- Job: first gear of the drive that sets a robotic mower's cutting height.
- Datum: the gearmotor's face, z along its shaft. The shaft is 4 mm in diameter with a flat (3.5 mm across it) from z 4 to 12; below z 4 it is round.
- Mating gear: acetal, 54 teeth, module 1, 20 degrees, axis 36 mm away, teeth from z 5.5 to 13.5. Above them it has a flange of 30 mm radius.
- Two screw heads stand beside the shaft, up to z 4.7, from 5.6 to 11.4 mm radius.
- Torque 0.15 N m, briefly 0.25, at about 180 rpm, in both directions and only now and then.
- Damp air, no regular greasing.
- Quantity: 1,500 a year.

The centre distance of 36 mm leaves 18 teeth for this gear, just enough to avoid undercut at 20 degrees. PA6 runs quietly and dry on acetal, and a moulded gear needs no cutting. At 0.25 N m a tooth carries 28 N. At its tip that is 25 N across the tooth, 2.1 mm above a root 1.45 mm wide without its radii, which bends with about 20 MPa, half of what damp PA6 yields at. Sharp corners at the roots would raise the stress there further, and a nylon tooth cracks from such a notch. So they have a radius of 0.3 mm, a fifth of the root's width, which keeps the peak to about 1.5 times as much, 30 MPa; the big gear's tips still clear it. The teeth are thinned by 0.15 mm for backlash, since nylon swells in damp air.

The teeth are 7.5 mm wide, from z 5.5 to 13. They start 0.8 mm above the screw heads. A hub 8 mm across fits between those heads and reaches down to z 4, so the bore uses the whole 8 mm of the flat.

The bore is 0.04 mm under the shaft and holds by its press. If it creeps, the big gear's flange is only 0.5 mm above the teeth and keeps the pinion on.

A ring-shaped groove between hub and teeth leaves walls of about 2 mm, so the gear shrinks evenly and stays round.

CAD program (CadQuery, mm):

```python
"""Lift pinion. Drawn at its height in the machine: the gearmotor's face, z 0 in the brief, is at LIFT_MOTOR_Z = 340.5 here."""

import math
import cadquery as cq

BLADE_Z = (94, 112)
HEIGHTS = (13, 102)
LIFT_UP = HEIGHTS[1] - BLADE_Z[0]
CARRIAGE_Z = 262
CARRIAGE_H = 62
MODULE, TEETH, GEAR_W = 1, (18, 54), 8
LIFT_TOP = CARRIAGE_Z + CARRIAGE_H + LIFT_UP


def polar(r, degrees):
    return r * math.cos(math.radians(degrees)), r * math.sin(math.radians(degrees))


LIFT_ROOF = LIFT_TOP + 3
LIFT_BEARING = (8, 22, 7)
BEARING_TOP = LIFT_ROOF + LIFT_BEARING[2]
GEAR_Z = BEARING_TOP + 4
LIFT_MOTOR_Z = GEAR_Z - 5.5


def gear_outline(teeth, start, z, backlash=0.3):
    """20 degree involute teeth; the first points along start."""
    pitch = MODULE * teeth / 2
    base, root, tip = pitch * math.cos(math.radians(20)), pitch - 1.25 * MODULE, pitch + MODULE
    first = max(base, root)
    middle = (first + tip) / 2

    def involute(r):
        return math.sqrt((r / base) ** 2 - 1) - math.acos(base / r)

    def half(r):
        return math.degrees((math.pi * MODULE - backlash) / 4 / pitch + involute(pitch) - involute(max(r, base)))

    outline = cq.Workplane("XY", origin=(0, 0, z)).moveTo(*polar(root, start - half(root)))
    for k in range(teeth):
        a = start + 360 * k / teeth
        if k:
            outline = outline.lineTo(*polar(root, a - half(root)))
        if first > root:
            outline = outline.lineTo(*polar(first, a - half(first)))
        outline = (
            outline.threePointArc(polar(middle, a - half(middle)), polar(tip, a - half(tip)))
            .lineTo(*polar(tip, a + half(tip)))
            .threePointArc(polar(middle, a + half(middle)), polar(first, a + half(first)))
        )
        if first > root:
            outline = outline.lineTo(*polar(root, a + half(root)))
    return outline.close()


def d_shape(d, flat, z0, z1):
    """A round with one flat, toward +x."""
    r = d / 2
    x = flat - r
    y = math.sqrt(r**2 - x**2)
    return (
        cq.Workplane("XY", origin=(0, 0, z0))
        .moveTo(x, -y)
        .lineTo(x, y)
        .threePointArc((-r, 0), (x, -y))
        .close()
        .extrude(z1 - z0)
    )


PINION_Z, PINION_TOP = LIFT_MOTOR_Z + 4, GEAR_Z + GEAR_W - 0.5  # from the end of its shaft's flat

hub = PINION_Z + GEAR_W
pinion = (
    gear_outline(TEETH[0], 90, GEAR_Z)
    .extrude(PINION_TOP - GEAR_Z)
    .edges("|Z")
    .filter(lambda edge: math.hypot(edge.Center().x, edge.Center().y) < 8)
    .fillet(0.3)  # roots of the teeth, against cracks
)
pinion = pinion.union(cq.Workplane("XY", origin=(0, 0, PINION_Z)).circle(8 / 2).extrude(GEAR_Z - PINION_Z))
recess = (
    cq.Workplane("XZ")
    .polyline([(4.2, GEAR_Z + 2.5), (5.6, GEAR_Z + 2.5), (5.8, PINION_TOP), (0, PINION_TOP), (0, hub), (4, hub)])
    .close()
    .revolve(360, (0, 0), (0, 1))
)
pinion = pinion.cut(recess).cut(d_shape(3.96, 3.47, PINION_Z, hub))

result = pinion
```
